This port flange of an ISO-K63 vacuum elbow is 95 mm outside and 12 mm thick to suit standard clamps, and 1,200 are needed a year. Measured from its sealing face, it meets a centring ring with a lip 69.7 mm across and 2 mm high and an O-ring 76 mm inside with 5.3 mm cord; claws reaching 2 mm into its back, 80 to 90 mm across; a 3 mm wire round its rim, centred at 5.5 mm; and a 304L tube ending at 4 mm, 63 mm outside and 60.5 mm inside, which grows to 63.5 mm at 8 mm and there starts to curve at 80 mm centre-line radius. The tube joint carries 50 N m, is baked at 150 °C, may leak 5e-9 mbar l/s of helium and must trap no gas.

The tube's end at 4 mm governs the section. I split that depth into a 2.5 mm recess, which clears the ring's lip by 0.5 mm, and a 1.5 mm lip that stops the tube and melts with it in one weld from inside the bore. The standard's 4.5 mm recess cannot fit, so deeper inserts will not seat.

At 50 N m the lip bends at about 40 MPa: 17 N/mm acting 0.9 mm from its root. 304L matches the tube and yields at about 130 MPa when baked.

Behind the lip, a 63.2 mm socket, 3.5 mm deep, centres the tube. A 64.5 mm relief then clears the curve by about 0.35 mm and leaves the gap open to the room, so no gas is trapped.

It is turned from hollow bar, as 1,200 a year would not pay for forging dies. The recess and sealing face share one chucking, and the face's tool marks run in circles under the O-ring. The claw groove is turned too, from the back, in one chucking with the socket and relief.

The part in build123d (millimetres):

```python
"""Flange. Sealing face on z = 0, tube socket upward."""

from build123d import *

FLANGE_D = 95
FLANGE_T = 12
RECESS_D = 70  # centres the ISO63 ring
RECESS_DEPTH = 2.5
CLAW_ID = 80  # groove for ISO-K claw clamps
CLAW_OD = 90
CLAW_DEPTH = 2
WIRE_D = 3  # rim groove for the retaining wire of an ISO-F63 bolt ring
WIRE_Z = 5.5
LIP = 1.5  # weld lip behind the recess: it stops the tube, and is thin enough to melt with it
BORE = 60.5  # of the lip and of the tube's mouth
SOCKET_DEPTH = 3.5  # less than the spigot is long, so that the tube seats on the lip
RELIEF_D = 64.5  # behind the socket: room for the bend, which begins inside the flange
CHAMFER = 0.5
EDGE_BREAK = 0.25
CORNER_R = 0.4
SPIGOT_D = 63  # outside of the tube's end, which the socket takes
SOCKET_PLAY = 0.2  # on the diameter
SEAT_Z = RECESS_DEPTH + LIP
SOCKET_D = SPIGOT_D + SOCKET_PLAY
RELIEF_Z = SEAT_Z + SOCKET_DEPTH


def rims(part, z, *diameters):
    """The circular edges of these diameters at height z."""
    circles = part.edges().filter_by(GeomType.CIRCLE).filter_by_position(Axis.Z, z - 0.01, z + 0.01)
    return [edge for edge in circles if any(abs(2 * edge.radius - d) < 0.01 for d in diameters)]


with BuildPart() as flange:
    with BuildSketch():
        Circle(FLANGE_D / 2)
        Circle(BORE / 2, mode=Mode.SUBTRACT)
    extrude(amount=FLANGE_T)
    # Centring recess
    with BuildSketch():
        Circle(RECESS_D / 2)
    extrude(amount=RECESS_DEPTH, mode=Mode.SUBTRACT)
    # Tube socket and its relief
    with BuildSketch(Plane.XY.offset(SEAT_Z)):
        Circle(SOCKET_D / 2)
    extrude(amount=SOCKET_DEPTH, mode=Mode.SUBTRACT)
    with BuildSketch(Plane.XY.offset(RELIEF_Z)):
        Circle(RELIEF_D / 2)
    extrude(amount=FLANGE_T - RELIEF_Z, mode=Mode.SUBTRACT)
    # Claw groove
    with BuildSketch(Plane.XY.offset(FLANGE_T)):
        Circle(CLAW_OD / 2)
        Circle(CLAW_ID / 2, mode=Mode.SUBTRACT)
    extrude(amount=-CLAW_DEPTH, mode=Mode.SUBTRACT)
    # Rim groove
    with Locations((0, 0, WIRE_Z)):
        Torus(FLANGE_D / 2, WIRE_D / 2, mode=Mode.SUBTRACT)
    # Edges
    fillet(rims(flange, RECESS_DEPTH, RECESS_D) + rims(flange, SEAT_Z, SOCKET_D) + rims(flange, RELIEF_Z, RELIEF_D), CORNER_R)
    chamfer(rims(flange, 0, FLANGE_D, RECESS_D) + rims(flange, FLANGE_T, FLANGE_D), CHAMFER)
    chamfer(rims(flange, FLANGE_T, RELIEF_D, CLAW_ID, CLAW_OD) + rims(flange, RECESS_DEPTH, BORE), EDGE_BREAK)
    chamfer(rims(flange, WIRE_Z - WIRE_D / 2, FLANGE_D) + rims(flange, WIRE_Z + WIRE_D / 2, FLANGE_D), EDGE_BREAK)

result = flange.part
```
